- Holds a 65 mm plastic roller in the plastic fork of a mower's caster.
- Fork: two legs with 6.1 mm holes in line; 31.5 mm between them, 38.8 over their outer faces.
- Roller: 30 wide, bore 6.3, turning on the axle.
- One end has to be held by a DIN 6799 clip, size 5, 0.7 thick, so that the roller can be changed.
- Up to 67 N on the roller; slow turning; mud and water.
- 40,000 a year.

Here a plain headed pin does the job. Taking the 67 N at mid-span as the worst case, the bending is 67 × 31.5 / 4 = 530 N mm. On a 5.94 mm pin that gives 26 MPa, so the fork's holes set the diameter and not the strength. Stainless 304 keeps the roller from rusting fast.

One blow forms the 10 × 2 mm head from wire. The groove for the clip is rolled, 5 mm across at its bottom and 0.75 wide, and starts 39.8 mm from the head. Over a fork of 38.8 mm that leaves 1 mm of play, so the clip never squeezes the legs against the roller.

The pin is 43 mm long, which leaves a shoulder of more than 2 mm beyond the clip. Its end is chamfered by 0.5 mm to find the second hole.

The model, in build123d:

```python
"""Caster axle. z = 0 is the underside of the head."""

import copy
from build123d import *

def turned(profile):
    """The solid of revolution of an outline of (radius, height)."""
    return Solid.revolve(Face(Wire.make_polygon([(r, 0, z) for r, z in profile])), 360, Axis.Z)


def put(shape, *places, mode=Mode.ADD):
    """Adds or cuts a feature at each of the places."""
    add([copy.deepcopy(shape).moved(p if isinstance(p, Location) else Pos(*p)) for p in places] or shape, mode=mode, clean=False)


def done(builder):
    return builder.part.clean().solid()


CASTER_AXLE_D = 6
FORK_OUT = 19.8
CLIP_GROOVE = 0.75
AXLE_HEAD, AXLE_CLIP, AXLE_L = (10, 2), 2 * FORK_OUT + 0.2, 2 * FORK_OUT + 3.4

r, (head, high) = CASTER_AXLE_D / 2 - 0.03, AXLE_HEAD
with BuildPart() as axle:
    put(turned([(0, -AXLE_L), (r - 0.5, -AXLE_L), (r, 0.5 - AXLE_L), (r, -AXLE_CLIP - CLIP_GROOVE), (2.5, -AXLE_CLIP - CLIP_GROOVE), (2.5, -AXLE_CLIP), (r, -AXLE_CLIP), (r, 0), (head / 2, 0), (head / 2, high - 0.5), (head / 2 - 0.5, high), (0, high)]))

result = done(axle)
```
